The deck of a racing quadcopter closes its electronics bay, clamps four arm roots and carries the batteries.

Measured in mm from the centre of the body, y aft:
- M8 arm bolts with 13 mm heads at (±56.5, ±86) and (±102.9, ±125.6).
- M3 standoffs below at (±44.5, 0), (±20.5, 130), (±18.5, −88) and (±18.5, −121).
- A 1.5 kg payload, strapped on with two bands of 20 to 25 mm webbing. It presses down with up to 112 N in a full-thrust climb.
- A camera lens, 18 across and reaching 34.5 from its tilt axis, rises past the deck. The axis runs crosswise at y = −104.5, 16 below the deck's underside; tilt is level to 50 degrees up.
- Compression fore and aft: up to 1.7 kN with the body held down, about half in flight.
- Low weight matters most.
- Needed: 250 a year.

Weight leads here, so the deck is 3 mm phenolic laminate, about half the weight of aluminium sheet of the same thickness. It is routed together with all its holes.

Four slots, 33 x 3.2 mm at (±40, ±47), pass the webbing on both sides of the packs. The nose ends in two ears with at least 21 mm between them ahead of the rounded end of the gap, so the 18 mm lens can rise through it. The screws at the waist halve the deck's fore-and-aft span, from 172 mm between the inner arm bolts to 86 mm.

Buckling sets the thickness. As a strip 102 mm wide and 86 mm long, with hinged ends and a modulus of 7.5 GPa, a 2 mm sheet buckles near π² × 7,500 × 68/86² = 0.7 kN. That is only 40% of the 1.7 kN given, and below the load in flight too. At 3 mm, by the same sum, the deck holds π² × 7,500 × 230/86² = 2.3 kN, and weighs half as much again. A tied-down run at rising thrust must still show whether the waist stays flat. If it doesn't, the sheet gets thicker still.

CAD program (build123d, mm):

```python
"""Top plate."""

from math import cos, radians, sin
from build123d import *

TOP_T = 3  # at 2 the waist would buckle
ARM_ANGLE = 40.5  # from the cross axis
ARM_X, ARM_Y = 56.5, 86  # the inner bolt; sizes along an arm count from it
BOLT_PITCH = 61
BOLT_HOLE = 8.2
M3_HOLE = 3.4
CORNERS = [(1, -1), (-1, -1), (-1, 1), (1, 1)]  # front left, front right, rear right, rear left
CORNER_R = 1.6  # every sharp corner of a routed plate
LOBE = [(2, 22), (12, 14.5), (63, 14.5), (75, 7.5)]  # along the arm, half width
FLANK = [(51, 16), (64.5, 33.5), (60.5, 38), (60.5, 61)]  # waist, strap nub, shoulder
TAIL = [(25, 91), (25, 111, 5), (28.5, 116, 8), (28.5, 127, 15), (25, 137, 6.5), (16, 137, 6.5), (12, 131, 3)]
TAIL_WINDOW, TAIL_HOLES = [(10, 83), (17, 91), (17, 109), (11, 116)], [(16.5, 118), (-16.5, 118)]
TOP_NOSE = [(31, -97), (24, -113, 10), (23, -125.5, 4.5), (13.5, -125.5, 4.5), (11, -113, 10), (10.5, -98.5, 9)]
STRAP_SLOT, STRAP_X, STRAP_Y = (33, 3.2), 40, 47
DECK_SLOT, DECK_SLOT_Y = (48, 6), -41
NOSE_X, NOSE_Y, NOSE_PITCH = 18.5, -104.5, 33
NOSE_POSTS = [(s * NOSE_X, NOSE_Y + k * NOSE_PITCH / 2) for s in (1, -1) for k in (1, -1)]
WAIST_X, TAIL_X, TAIL_Y = 44.5, 20.5, 130
BODY_POSTS = [(s * x, y) for x, y in ((WAIST_X, 0), (TAIL_X, TAIL_Y)) for s in (1, -1)]


def on_arm(along, across=0.0, sx=1, sy=1):
    """A place in plan, along an arm from its inner bolt and across it toward the waist."""
    a = radians(ARM_ANGLE)
    return sx * (ARM_X + along * cos(a) + across * sin(a)), sy * (ARM_Y + along * sin(a) - across * cos(a))


def both_sides(half):
    """An outline from its +x half."""
    return half + [(-x, *rest) for x, *rest in reversed(half)]


def lobe(sy):
    """The lobe over one arm root, from the waist side round its end."""
    return [on_arm(u, w, 1, sy) for u, w in LOBE] + [on_arm(u, -w, 1, sy) for u, w in reversed(LOBE)]


def plate_outline(nose):
    rear, front = FLANK + lobe(1) + TAIL, [(x, -y) for x, y in FLANK] + lobe(-1) + nose
    return both_sides(front[::-1] + rear)


def rounded(points):
    """A polygon with round corners; a third number is that corner's own radius."""
    with BuildSketch() as outline:
        with BuildLine():
            Polyline([point[:2] for point in points], close=True)
        make_face()
        for x, y, *radius in points:
            fillet(outline.vertices().sort_by_distance((x, y))[0], *radius or [CORNER_R])
    return outline.sketch


BOLTS = [on_arm(u, 0, sx, sy) for sx, sy in CORNERS for u in (0, BOLT_PITCH)]

with BuildPart() as plate:
    with BuildSketch():
        add(rounded(plate_outline(TOP_NOSE)))
        add(rounded(both_sides(TAIL_WINDOW)), mode=Mode.SUBTRACT)
        with GridLocations(2 * STRAP_X, 2 * STRAP_Y, 2, 2):
            SlotOverall(*STRAP_SLOT, rotation=90, mode=Mode.SUBTRACT)
        with Locations((0, DECK_SLOT_Y)):
            SlotOverall(*DECK_SLOT, rotation=90, mode=Mode.SUBTRACT)
    extrude(amount=TOP_T)
    with Locations(BOLTS):
        Hole(BOLT_HOLE / 2)
    with Locations(NOSE_POSTS + BODY_POSTS + TAIL_HOLES):
        Hole(M3_HOLE / 2)

result = plate.part
```
